A link in a drawing machine hangs from an elbow and carries a felt pen at its lower end, 180 mm away. At the elbow it turns on a 5 mm screw, between a 16 mm spacer and a 9.5 mm screw head that stand 4.7 mm apart, and it must also tip sideways by 5° so that the pen can lean on the paper. The pen weighs up to 8 g and has a neck 6 mm in diameter and 9 mm long, which another link, 3 mm thick, shares with a 1.5 mm gap between the two. This link has to hold the pen where it is pushed in, yet let a user change it by hand. Production is 300 a year.

Gripping a pen without a clip or screw calls for some spring, and plywood has enough. The link is a 16 mm bar, laser-cut from 3 mm sheet, which leaves room on the neck for the other link and the gap.

A 1 mm slit runs 50 mm back from the pen's centre and out through the end, making two jaws 7.5 mm wide. Their seats have the neck's 3 mm radius but stand 0.5 mm closer together, so each jaw bends 0.25 mm. With a stiffness of 8,000 N/mm2 that gives 3 x 8,000 x 105 x 0.25 / 50³ = 5 N per jaw. A 19 mm round end leaves wood round the seats.

The elbow hole is 5.6 mm. A 5.2 mm hole would stop the link at about 3.6° of tip; this one leaves the limit to the 1.7 mm of end play, at about 7.5°.

The model, in FreeCAD:

```python
"""Near forearm."""

import FreeCAD as App
import Part
from FreeCAD import Vector

PLY = 3  # the sheets are sorted by thickness, 2.9 to 3.1
ELBOW_HOLE_D = 5.6  # lets the forearm tip by 5 degrees
LINK_L, LINK_W = 180, 16
PEN_HUB_D = 19
PEN_NECK = (6, 19.8)
PEN_GRIP = 0.5
JAW_L, JAW_SLIT = 50, 1  # the slit that makes two spring jaws


def slot(x1, x2, width):
    """A round-ended bar along x, with its end centres at x1 and x2."""
    r = width / 2
    edges = [
        Part.LineSegment(Vector(x1, -r, 0), Vector(x2, -r, 0)).toShape(),
        Part.Arc(Vector(x2, -r, 0), Vector(x2 + r, 0, 0), Vector(x2, r, 0)).toShape(),
        Part.LineSegment(Vector(x2, r, 0), Vector(x1, r, 0)).toShape(),
        Part.Arc(Vector(x1, r, 0), Vector(x1 - r, 0, 0), Vector(x1, -r, 0)).toShape(),
    ]
    return Part.Face(Part.Wire(edges)).extrude(Vector(0, 0, PLY))


def link_bar():
    """From a pivot at the origin to the next on +x."""
    return slot(0, LINK_L, LINK_W)


# Each jaw's seat has the radius of the pen's neck and is set in by half the grip
seats = Part.makeCylinder(PEN_NECK[0] / 2, PLY, Vector(LINK_L, -PEN_GRIP / 2, 0)).common(
    Part.makeCylinder(PEN_NECK[0] / 2, PLY, Vector(LINK_L, PEN_GRIP / 2, 0))
)

hub = Part.makeCylinder(PEN_HUB_D / 2, PLY, Vector(LINK_L, 0, 0))
arm = link_bar().fuse(hub).removeSplitter()
arm = arm.cut(Part.makeCylinder(ELBOW_HOLE_D / 2, PLY))

# Two jaws, drawn and cut closer than the pen's neck, spring apart and grip it with 5 N each
arm = arm.cut(seats)
slit_end = JAW_L - JAW_SLIT / 2
arm = arm.cut(slot(LINK_L - slit_end, LINK_L + slit_end, JAW_SLIT))

result = arm.removeSplitter()
Part.show(result)
```
